Base plate of a transport robot's lift, 60 a year; one fitter must lift it bare (25 kg). Room: 794 x 1,022. Positions (x, y) in mm from its centre. Frame below: M8 nuts at x ±380, y 0, ±260, ±450; 8 mm dowels at (380, 130), (-380, -130). On top: jacks at (±219, ±243), each four M6 at ±29, ±42, pressing 2.8 kN down over frame bulkheads; guides at (±219, ±380), spigot 44, four M6 on 65, each pulling 3 kN up when the lift meets its top stops; bearing stands at x ±260, M5 at y -147, 129, dowels at 105, -120; gearbox stand at x 85, M5 at y 72, 160, dowels at 88, 144; walls, M6 at x ±194, ±239, y ±477; gear guard, M4 at (144, 32), (144, 125); lifting eyes, M8 at (±362, ±390). Seam bars below: M4 at x ±80, ±240, y ±492. Stand dowels: 5 mm. All dowels are pressed into this plate; the frame and each stand slip over theirs with one hole and one slot. Gear centres hold to 0.1. Cables pass at (0, 0), (219, -318). Hands need 300 x 280 openings at both ends.

The jacks press straight through the plate into the bulkheads, so it locates the lift more than it carries it. Only at the top stops does it carry, 3 kN up at each guide. Were the nearest end screw, 176 mm away, to hold all of that, 528 Nm would bend some 200 mm of plate width at 158 MPa; 6061-T6 yields at 240. That allows aluminium. At 786 x 1,020 x 10 mm less its two hatches, it has 6.0 million mm³ and weighs about 16 kg; in steel it would be 47 kg, too much for one fitter.

M6 threads in aluminium want 1.5 diameters, 9 mm, which leads to 10 mm plate. The M8 lifting eyes would want 12 mm and get 10; that thread has some 168 mm² in shear, which at 139 MPa yields only at about 23 kN, and an M8 eye bolt is rated for 1.4 kN.

A standard M8 eye bolt has 13 mm of thread, so on a solid frame it would strike the frame's top plate with its collar still 3 mm off its seat, and a slanting sling could bend it. The frame's designer is therefore asked for a 10 mm through hole in that top plate under each eye, at (±362, ±390); with the plate on the frame, the eyes may be used only over these holes. The eyes lie on the open deck, so when no eye bolt is in them, an M8 x 10 button-head screw on a sealing washer shuts each thread, or water would drip through into the frame. A set screw has no head to stop it, and could work down through the hole and fall in.

The outline and the hatches, 324 x 305 mm with 20 mm corners, are laser cut. A laser edge is too rough to hold gear centres to 0.1 mm, so the dowel holes are reamed: 4.98 mm for the stands' pins and 7.97 mm for the frame's, both a press fit. Screw holes are drilled and tapped.

The six middle frame screws pass plain holes. The four at y ±450 are countersunk and hold the plate's ends down. The plate is left bare.

The part in CadQuery (millimetres):

```python
"""Module plate."""

from math import cos, radians, sin
import cadquery as cq

panel_t = 3
plate_t = 6
block_t = 10
bulkhead_y = 240
grommet_d = 24
module_x, module_y = 393, 510
module_screws = [(u, v) for u in (-380, 380) for v in (-260, 0, 260)]
tie_screws = [(u, v) for u in (-380, 380) for v in (-450, 450)]  # sunk; they hold the plate down when the lift meets its top stops
module_dowels = [(380, 130), (-380, -130)]
dowel_seat = 7.97
module_eyes = [(u, v) for u in (-362, 362) for v in (-390, 390)]  # threads for four M8 eye bolts, which reach 3 mm below the plate and need holes in the frame; button-head screws shut them otherwise
lift_x = 219
lift_wall_w = 98
lift_wall_x1 = lift_x + lift_wall_w / 2
cover_x = lift_wall_x1 - panel_t
shaft_y = 56
post_y = 380
foot_circle = 65
foot_spigot = 44
jack_y = bulkhead_y + plate_t / 2
jack_bolts = [(u, v) for u in (-29, 29) for v in (-42, 42)]
gear_m = 2
wheel_teeth = 36
pinion_teeth = 24
pinion_y = shaft_y + gear_m * (wheel_teeth + pinion_teeth) / 2
gearbox_x = 80
stand_feet = (-147, 129)
gearbox_feet = (-44, 44)
stand_pins, gearbox_pins = (105, -120), (-28, 28)  # the first, nearer the mesh, places the stand; the second only clocks it, in a slot
stand_dowel_seat = 4.98
gear_guard_screws = [(144, 32), (144, 125)]
wall_foot_y, wall_foot_screws = 477, (-25, 20)
hatch_x = 162
hatch_y = (175, 480)
hatch_r = 20
seam_bar_bolts = [(u, -492) for u in (-240, -80, 80, 240)]
CLEAR = {3: 3.4, 4: 4.5, 5: 5.5, 6: 6.6, 8: 9, 10: 11, 12: 13.5}


def circle_of(count, d, start=0, centre=(0, 0)):
    """Points evenly spaced on a bolt circle."""
    angles = [radians(start + 360 * k / count) for k in range(count)]
    return [(centre[0] + d / 2 * cos(a), centre[1] + d / 2 * sin(a)) for a in angles]


def about(centre, points):
    return [(centre[0] + u, centre[1] + v) for u, v in points]


def four(x, y):
    """A point in each corner: front right, front left, rear left, rear right."""
    return [(x, -y), (-x, -y), (-x, y), (x, y)]


foot_holes = circle_of(4, foot_circle, 45)
guides = four(lift_x, post_y)
jacks = four(lift_x, jack_y)
foot_bolts = [p for centre in guides for p in about(centre, foot_holes)] + [p for centre in jacks for p in about(centre, jack_bolts)]
stand_bolts = [(s * (cover_x - block_t / 2), v) for s in (1, -1) for v in stand_feet] + [(gearbox_x + block_t / 2, pinion_y + v) for v in gearbox_feet]
stand_dowels = [(s * (cover_x - block_t / 2), v) for s in (1, -1) for v in stand_pins] + [(gearbox_x + block_t / 2, pinion_y + v) for v in gearbox_pins]
wall_bolts = [(s * (lift_x + u), v) for s in (1, -1) for v in (-wall_foot_y, wall_foot_y) for u in wall_foot_screws]
switch_hole = (lift_x, 62 - post_y)

# the way to drives, contactors, drive fuses, battery plugs and straps
hatch_mid = (hatch_y[0] + hatch_y[1]) / 2
hatches = (
    cq.Workplane("XY")
    .pushPoints([(0, -hatch_mid), (0, hatch_mid)])
    .rect(2 * hatch_x, hatch_y[1] - hatch_y[0])
    .extrude(block_t)
    .edges("|Z")
    .fillet(hatch_r)
)

part = (
    cq.Workplane("XY")
    .box(2 * module_x, 2 * module_y, block_t, centered=(True, True, False))
    .edges("|Z")
    .fillet(2)
    .cut(hatches)
    .faces(">Z")
    .workplane(origin=(0, 0, block_t))
    .pushPoints(module_screws)
    .hole(CLEAR[8])
    .pushPoints(tie_screws)
    .cskHole(CLEAR[8], 2 * 1.12 * 8, 90)  # for ISO 10642 heads
    .pushPoints(module_dowels)
    .hole(dowel_seat)
    .pushPoints(guides)
    .hole(foot_spigot + 0.3)
    .pushPoints([switch_hole, (0, 0)])
    .hole(grommet_d)
)
for points, d in (
    (gear_guard_screws + [(u, s * v) for s in (1, -1) for u, v in seam_bar_bolts], 4),
    (stand_bolts, 5),
    (stand_dowels, stand_dowel_seat),
    (foot_bolts + wall_bolts, 6),
    (module_eyes, 8),
):
    part = part.pushPoints(points).hole(d)

result = part
```
